- Seats the heads of the screws that hold a robot's aluminium collar on its steel shaft. The joint carries up to 18 N m. Works in vacuum.
- Datum: the floor of the collar's round dish, which is 68 across and 8 deep.
- The floor is 5 thick and has six 4.5 holes on a 52 circle; the shaft below has M4 threads to match.
- A second shaft, 28 across, turns in the middle, through a 29.5 hole in the floor.
- Two soft lines 3.2 thick sweep across the dish with that shaft, their undersides 7.4 above the floor. Nothing may catch them.
- One per robot, 300 a year.

Screw heads sunk straight into the 5 mm aluminium floor would leave 2.8 under them and bear on soft metal each time they are tightened. A steel ring gives them a hard seat and spreads their load over the floor.

It is turned from 303, which cuts easily and needs no coating in vacuum. At 3.5 thick it takes M4 countersinks 2.2 deep, with 1.3 left below. The heads lie flush, and the top stays 3.9 under the moving lines. The bore's upper edge has a 1.5 chamfer and the outer one 0.5, so a sagging line slides over.

The outside is 67, which leaves 0.5 all round in the dish; the screws centre the ring. The 38 bore stands well clear of the turning shaft.

The model, in CadQuery:

```python
"""Collar ring."""

import cadquery as cq

LEAD = 0.5                              # lead-in chamfers
CLEAR = {2.5: 2.9, 3: 3.4, 4: 4.5, 5: 5.5, 6: 6.6}
FLAT_HEAD = 2.24
DISH_D = 68
RING_BORE, RING_T = 38, 3.5
COLLAR_SCREW_R = 26

INNER = cq.selectors.RadiusNthSelector(0)
OUTER = cq.selectors.RadiusNthSelector(-1)

piece = (
    cq.Workplane("XY")
    .circle((DISH_D - 1) / 2)
    .circle(RING_BORE / 2)
    .extrude(RING_T)
    .faces("<Z").edges(OUTER).chamfer(0.3)
    .faces(">Z").edges(OUTER).chamfer(LEAD)
    .faces(">Z").edges(INNER).chamfer(1.5)
    .faces(">Z").workplane(origin=(0, 0, 0))
    .polarArray(COLLAR_SCREW_R, 0, 360, 6)
    .cskHole(CLEAR[4], FLAT_HEAD * 4, 90)
)

result = piece
```
